- Carries a robot arm's base on three switchable magnets, on a steel welding table. Datum: the base's axis.
- Above: the base, 99 mm in radius at its foot, with four 8.5 mm holes on a 170 mm circle at 0°, 90°, 180° and 270°, and two 6 mm pins on a 180 mm circle at 11° and 191°.
- Below: magnets 80 × 60 mm, long side radial, centred at 151 mm radius at 0°, 120° and 240°. Each has four M8 threads on a 56 × 40 mm pattern and a 12 mm shaft that rises through the plate to a lever.
- Also below: two feet at (50, 50) and (−50, −50) mm, with 16 mm spigots 9 mm high that must end under the top face. A 4 mm dowel stands 15 mm from the second foot, toward the first.
- Each magnet can pull with 3 kN.
- Room: a 450 mm circle. Workshop air, 600 a year.

The magnets pull on the plate outside the base's edge, so bending sets the thickness. At the base's rim 3 kN acts on a 52 mm lever: 156 N m. The section there is about 78 × 10 mm, which gives 120 MPa, half the yield of S235. At 6 mm it would be 333 MPa and the plate would bend for good. Ten millimetres also covers the 9 mm spigots and gives the base's M8 screws a full thread.

A full disc would carry idle steel between the magnets. I use a hub of 104 mm radius with three arms 70 mm wide, reaching 198 mm, and 20 mm fillets at their roots.

The outline and the 13 mm shaft holes are cut by laser. The other holes are drilled in a jig, and those for the spigots and base pins are reamed, because they locate the arm. The dowel's hole is 4.5 mm, as it only keeps the foot pointed. Powder paint, masked at the fits, keeps off rust.

The part in CadQuery (millimetres):

```python
"""Mounting plate."""

import math
import cadquery as cq

CLEARANCE = {2.5: 2.9, 3: 3.4, 4: 4.5, 5: 5.5, 6: 6.6, 8: 9, 12: 13}
PRESSED = -0.02
BASE_BOLTS = 85
BASE_PIN, BASE_PIN_ANGLES, BASE_PIN_CIRCLE = 6, (11, 191), 90
PLATE, PLATE_HUB, PLATE_ARM, PLATE_REACH = 10, 104, 70, 198
MAGNET_AT = 151
MAGNET_ANGLES = (0, 120, 240)
MAGNET_SCREWS = (56, 40)
MAGNET_SHAFT = 6
TABLE_GRID = 100
FOOT_SPIGOT = 8
FOOT_DOWEL = 15


def polar(radius, angle):
    return cq.Vector(radius * math.cos(math.radians(angle)), radius * math.sin(math.radians(angle)), 0)


def grid(width, height):
    return [(x * width / 2, y * height / 2) for x in (-1, 1) for y in (-1, 1)]


magnets = [polar(MAGNET_AT, angle) for angle in MAGNET_ANGLES]
magnet_screws = [polar(MAGNET_AT + x, angle) + polar(y, angle + 90)
                 for angle in MAGNET_ANGLES for x, y in grid(*MAGNET_SCREWS)]
feet = [cq.Vector(side * TABLE_GRID / 2, side * TABLE_GRID / 2, 0) for side in (1, -1)]

arm = (
    cq.Workplane("XY")
    .box(PLATE_REACH, PLATE_ARM, PLATE, centered=(False, True, False))
    .edges("|Z and >X")
    .fillet(8)
)

plate = cq.Workplane("XY").circle(PLATE_HUB).extrude(PLATE)
for angle in MAGNET_ANGLES:
    plate = plate.union(arm.rotate((0, 0, 0), (0, 0, 1), angle))

# the corners between the arms and the hub
plate = (
    plate.edges("|Z")
    .filter(lambda e: abs(math.hypot(e.Center().x, e.Center().y) - PLATE_HUB) < 0.01)
    .fillet(20)
)

result = (
    plate.faces(">Z").workplane(origin=(0, 0, 0))
    .pushPoints(magnet_screws).hole(CLEARANCE[8])
    .pushPoints(magnets).hole(2 * MAGNET_SHAFT + 1)
    .pushPoints([polar(BASE_BOLTS, angle) for angle in (0, 90, 180, 270)]).hole(8)
    .pushPoints([polar(BASE_PIN_CIRCLE, angle) for angle in BASE_PIN_ANGLES]).hole(BASE_PIN + PRESSED)
    .pushPoints(feet).hole(2 * FOOT_SPIGOT)
    .pushPoints([feet[1] + polar(FOOT_DOWEL, 45)]).hole(CLEARANCE[4])
)
```
